A robot finger is pulled by a rod, and this piece carries the rod up and down a turning screw. Datum: the screw's axis, with z 0 at the height of the rod's pin.

The screw is 2.3 × 0.5 mm. The piece slides in an aluminium bore of 7 mm that is open on one side through a slot 5.3 mm wide. The rod's pin, 2.01 mm thick and 5 mm long, lies across the slot 5.4 mm from the axis. It carries a ball 2.8 mm wide in a rod eye of 3.2 mm radius, which rises from there and tilts a little. On the side opposite the slot, a position sensor's 1 mm spigot, 1.4 mm long, must be held at z −4.

Pull: up to 337 N. The screw's friction also tries to turn the piece. Greased, dry. 3,600 a year.

The rod pulls 5.4 mm beside the screw, so the piece tilts as well as slides: 337 N × 5.4 mm = 1.8 N m. I give it an 8 mm long body of 6.95 mm diameter, which spreads that couple along the guide.

Phosphor bronze runs well on the steel screw and in the aluminium bore. About 16 turns of thread carry the pull at some 13 MPa. The shape is not round, so it is milled, then tapped.

- A fork 5.2 mm wide stands in the guide's slot and stops the nut from turning, so the sensor's spigot takes no torque.
- The fork's gap is 2.85 mm for the 2.8 mm ball, and its root leaves 0.2 mm round the rod's eye.
- The cross hole is 2 mm, a light press on the pin, which ends inside the fork's width and cannot scrape the guide.
- A 1.05 mm blind hole takes the spigot, with room for adhesive.

The model, in build123d:

```python
"""Drive nut."""

from build123d import *

ADD = Mode.ADD
CUT = Mode.SUBTRACT
RUN = 0.05  # play of running fits
PIN_D = 2  # the hole that grips the rod's pin
BALL_W = 2.8
EYE_R = 3.2
SCREW_D, NUT_D, NUT_L, NUT_HALF, NUT_REACH = 2.3, 7, 8, 2.6, 5.4
WIPER_SPIGOT = 1
ACROSS = {"x": Plane.YZ, "y": Plane.XZ, "z": Plane.XY}


def outline(*corners):
    """A polygon; a third number rounds that corner."""
    with BuildSketch() as sketch:
        with BuildLine():
            Polyline(*[c[:2] for c in corners], close=True)
        make_face()
        for u, v, radius in (c for c in corners if len(c) == 3):
            fillet(sketch.vertices().sort_by_distance((u, v, 0))[0], radius)
    return sketch.sketch


def rect(u0, u1, v0, v1, r=0, r1=None):
    """A rectangle, with corners of r at u0 and of r1 (or r) at u1."""
    near, far = ((k,) if k else () for k in (r, r if r1 is None else r1))
    return outline((u0, v0, *near), (u1, v0, *far), (u1, v1, *far), (u0, v1, *near))


def disc(centre, d):
    with BuildSketch() as sketch:
        with Locations(centre):
            Circle(d / 2)
    return sketch.sketch


def prism(sketch, axis, start, end):
    """The sketch, in (y, z), (x, z) or (x, y), drawn along x, y or z from start to end."""
    way = Vector(*(float(axis == name) for name in "xyz"))
    return Solid.extrude((ACROSS[axis].location * sketch.faces()[0]).translate(way * start), way * (end - start))


def slab(sketch, axis, start, end, mode=ADD):
    add(prism(sketch, axis, start, end), mode=mode)


def hole(axis, centre, d, start, end):
    slab(disc(centre, d), axis, start, end, CUT)


with BuildPart() as nut:
    slab(disc((0, 0), NUT_D - RUN), "z", -NUT_L, 0)
    slab(outline((1.5, -NUT_L), (4, -NUT_L), (NUT_REACH + 2.4, -4, 2), (NUT_REACH + 2.4, 2.4, 2.3), (NUT_REACH - 2.4, 2.4, 2.3), (NUT_REACH - 2.4, 0), (1.5, 0)),
         "y", -NUT_HALF, NUT_HALF)
    slab(rect(-(BALL_W + RUN) / 2, (BALL_W + RUN) / 2, -4.4, 5, 1.1), "x", NUT_REACH - EYE_R - 0.2, 10, CUT)
    hole("z", (0, 0), SCREW_D, -NUT_L, 0)
    hole("y", (NUT_REACH, 0), PIN_D, -NUT_HALF, NUT_HALF)
    hole("x", (0, -NUT_L / 2), WIPER_SPIGOT + RUN, -NUT_D / 2, -2)

result = nut.part
```
